This case houses a camera's power injector on a belt station that is hosed down (IP65). It hangs on a horizontal 40 mm beam whose centre line, with M8 fixings at any spacing, runs 73 mm above the middle of its back; a lower beam, flush with the first, slides up behind it until its top edge is 25 mm below that middle. The injector measures 110 x 64 x 30 mm, has M4 screws 122 mm apart along its length, and needs 60 mm before the ports at one end for plugs and cable loops. A terminal block of 44 x 26 x 16 mm has screws 56 mm apart. Three M16 glands enter from below and an M12 vent from above. Earth wires attach inside and on the back. A cover closes the front with four M4 screws, 196 x 188 mm apart, on a sponge gasket 4 mm thick that is squeezed to 2.7 mm. 150 a year.

Laying the injector flat keeps the case shallow. It stands on bosses that rise 11 mm from the floor, to 17 mm from the back, and reaches 47 mm, under a rim at 53 mm. Its length and the plug room then set the width: at 212 mm outside, about 67 mm stays free before the ports. The height of 204 mm leaves the terminal block its place below.

The shell is sand-cast in A356 with 1.5 degrees of draft, then faced, drilled and tapped. Both side walls have a panel sunk 1 mm, which runs out at the back so that the pattern still draws. The walls are 5 mm there before sinking, so 4 mm remains.

Only a pad of 191 x 33 mm touches the upper beam. The rest of the back stands 2 mm clear for the sliding one.

The inner and outer earth threads share one boss. They are blind and offset by 7 mm, so 3 mm of metal separates the threads and no water gets through.

The model, in build123d:

```python
"""Network case: the origin is the middle of its back, y points up and z out from the beam."""

import math
from collections import namedtuple
from build123d import *

FRAME_H = 975
PROFILE = 40
TOP_Z = FRAME_H - PROFILE / 2
M8_CLOSE = 8.5
DRAFT, WALL = 1.5, 4
CastBox = namedtuple("CastBox", "length height depth mounts block screws entries strapped panel terminals", defaults=(False, 0, None))
CASE_AT = (582, 882)
CASE = CastBox(212, 204, 53, [(x, TOP_Z - CASE_AT[1]) for x in (-70, 70)], (-22, 28), 122,
               [(-68, -1, 28, 16), (-22, -1, 28, 16), (37, -1, 28, 16), (-74, 1, 32, 12)],  # supply, link, camera, vent
               strapped=True, panel=1, terminals=(-56, -44))
BOX_R, BOX_INSET, BOX_BOSS, BOX_PAD, BOX_BACK = 6, 8, 14, 2, 6  # corner, lid screws, their bosses, back pad, floor
BOX_PAD_DRAFT = 10
MOUNT_SEAT, MOUNT_SEAT_Z = 18, 4  # spot faces for the bonded seals
PLINTH_W, PLINTH_Z, PLINTH_THREAD, PLINTH_DRILL = 10, 17, 8.5, 11.5
LID_SEAL_SET = 2.7
LID_LAND = 8  # the lid screws clamp on these lands, which set the squeeze
LID_THREAD, LID_DRILL = 10.5, 13.5
EARTH_GAP = 14
CASE_BLOCK_SCREWS = 56
CASE_PANEL = (180, 46)
UP = (Align.CENTER, Align.CENTER, Align.MIN)
DOWN = (Align.CENTER, Align.CENTER, Align.MAX)
SIDES = (-1, 1)
CORNERS = [(a, b) for a in SIDES for b in SIDES]
SLOPE = math.tan(math.radians(DRAFT))


def at(origin, z=(0, 0, 1), x=None):
    return Location(Plane(origin, x_dir=x, z_dir=z))


def blind_hole(d, thread, core, deep):
    """A tapped hole that runs down from z = 0 and ends in the drill's point."""
    point = 0.3 * core
    with BuildPart() as hole:
        with BuildSketch(Plane.XZ):
            Polygon((0, 0), (0, -deep), (core / 2, point - deep), (core / 2, -thread), (d / 2, -thread), (d / 2, 0), align=None)
        revolve(axis=Axis.Z)
    return hole.part


def rounded(corners):
    """A face through (x, y, radius) corners."""
    with BuildSketch() as sketch:
        Polygon(*[c[:2] for c in corners], align=None)
        for radius in sorted({c[2] for c in corners} - {0}):
            fillet([v for v in sketch.vertices() if any(r == radius and math.hypot(v.X - x, v.Y - y) < 1e-4 for x, y, r in corners)], radius)
    return sketch.sketch


def lid_screws(box):
    return [(a * (box.length / 2 - BOX_INSET), b * (box.height / 2 - BOX_INSET)) for a, b in CORNERS]


def block_screws(box):
    return [(box.block[0] + side * box.screws / 2, box.block[1]) for side in SIDES]


def terminal_screws(box):
    return [(box.terminals[0] + side * CASE_BLOCK_SCREWS / 2, box.terminals[1]) for side in SIDES] if box.terminals else []


def earth_screw(box):
    return (box.block[0] + box.screws / 2 + EARTH_GAP, box.block[1])


def strap_seat(box):
    """Of the earth screw on the back, whose thread lies in the same boss; z points out."""
    x, y = earth_screw(box)
    return at((x - EARTH_GAP / 2, y, BOX_PAD), (0, 0, -1), (1, 0, 0))


def box_mouth(box):
    return (box.length - 2 * (WALL + box.panel), box.height - 2 * WALL)


def box_pad(box):
    """Middle and size of the pad that lies on the profile; the rest of the back stands clear, so that the lower beam can slide past."""
    (x, y), (u, _) = box.mounts
    return ((x, 0), (PROFILE - 6, box.height - 20)) if x == u else ((0, y), (box.length - 20, PROFILE - 6))


def entry(box, x, wall, z, thread=None):
    """On the drafted outer face of the top or bottom wall, with z pointing out."""
    return at((x, wall * (box.height / 2 - (box.depth - z) * SLOPE), z), (0, wall, -SLOPE), (1, 0, 0))


def plinth_outline(box):
    """The bosses under the screwed-in units and the earth screw."""
    (left, right), earth = block_screws(box), earth_screw(box)
    with BuildSketch() as outline:
        with Locations(left, *terminal_screws(box)):
            Circle(PLINTH_W / 2)
        with Locations(((right[0] + earth[0]) / 2, earth[1])):
            SlotCenterToCenter(earth[0] - right[0], PLINTH_W)
    return outline.sketch


def box_room(box):
    plinths = Pos(0, 0, PLINTH_Z) * plinth_outline(box)
    with BuildPart() as room:
        with BuildSketch(Plane.XY.offset(box.depth)) as mouth:
            Rectangle(*box_mouth(box))
            with Locations(*lid_screws(box)):
                Circle(BOX_BOSS / 2, mode=Mode.SUBTRACT)
            fillet(mouth.vertices(), BOX_R)
        extrude(amount=BOX_BACK - box.depth, taper=DRAFT)
        fillet(room.faces().sort_by(Axis.Z)[0].edges(), 3)
        extrude(plinths, amount=PLINTH_Z, dir=(0, 0, -1), taper=-5, mode=Mode.SUBTRACT)
        fillet([edge for wire in room.faces().sort_by(Axis.Z)[0].inner_wires() for edge in wire.edges()], 2)
    return room.part


def box_form(box, inset):
    with BuildPart() as form:
        with BuildSketch(Plane.XY.offset(box.depth)):
            RectangleRounded(box.length - 2 * inset, box.height, BOX_R)
        extrude(amount=BOX_PAD - box.depth, taper=DRAFT)
        fillet(form.faces().sort_by(Axis.Z)[0].edges(), 2)
    return form.part


def box_outside(box):
    full, sunk, (middle, size) = box_form(box, 0), box_form(box, box.panel), box_pad(box)
    half, top = CASE_PANEL[0] / 2, CASE_PANEL[1]
    panel = Plane.YZ * rounded([(-half - top * SLOPE, 0, 0), (half + top * SLOPE, 0, 0), (half, top, 4), (-half, top, 4)])
    with BuildPart() as shell:
        add(full)
        if box.panel:  # the side panels run out at the back, so that the pattern draws
            extrude(panel, amount=box.length, both=True, mode=Mode.SUBTRACT)
            add(sunk)
        with BuildSketch(Plane.XY.offset(BOX_PAD)):
            with Locations(middle):
                RectangleRounded(*size, 4)
        extrude(amount=-BOX_PAD, taper=BOX_PAD_DRAFT)
    return shell.part


box = CASE

outside, room = box_outside(box), box_room(box)
lid_hole, plinth_hole = blind_hole(4, LID_THREAD, 3.3, LID_DRILL), blind_hole(4, PLINTH_THREAD, 3.3, PLINTH_DRILL)
with BuildPart() as part:
    add(outside)
    add(room, mode=Mode.SUBTRACT)
    with Locations(*[(x, y, box.depth + LID_SEAL_SET) for x, y in lid_screws(box)]):
        Cylinder(LID_LAND / 2, LID_SEAL_SET, align=DOWN)
        add(lid_hole, mode=Mode.SUBTRACT)
    with Locations(*[(x, y, PLINTH_Z) for x, y in (*block_screws(box), *terminal_screws(box), earth_screw(box))]):
        add(plinth_hole, mode=Mode.SUBTRACT)
    if box.strapped:
        with Locations(strap_seat(box)):
            add(plinth_hole, mode=Mode.SUBTRACT)
    with Locations(*[(x, y, MOUNT_SEAT_Z) for x, y in box.mounts]):
        Cylinder(MOUNT_SEAT / 2, BOX_BACK, align=UP, mode=Mode.SUBTRACT)
        Cylinder(M8_CLOSE / 2, MOUNT_SEAT_Z, align=DOWN, mode=Mode.SUBTRACT)
    for hole in box.entries:
        with Locations(entry(box, *hole)):
            Cylinder(hole[3] / 2 + 0.25, 2 * WALL + 4, mode=Mode.SUBTRACT)

result = part.part
```
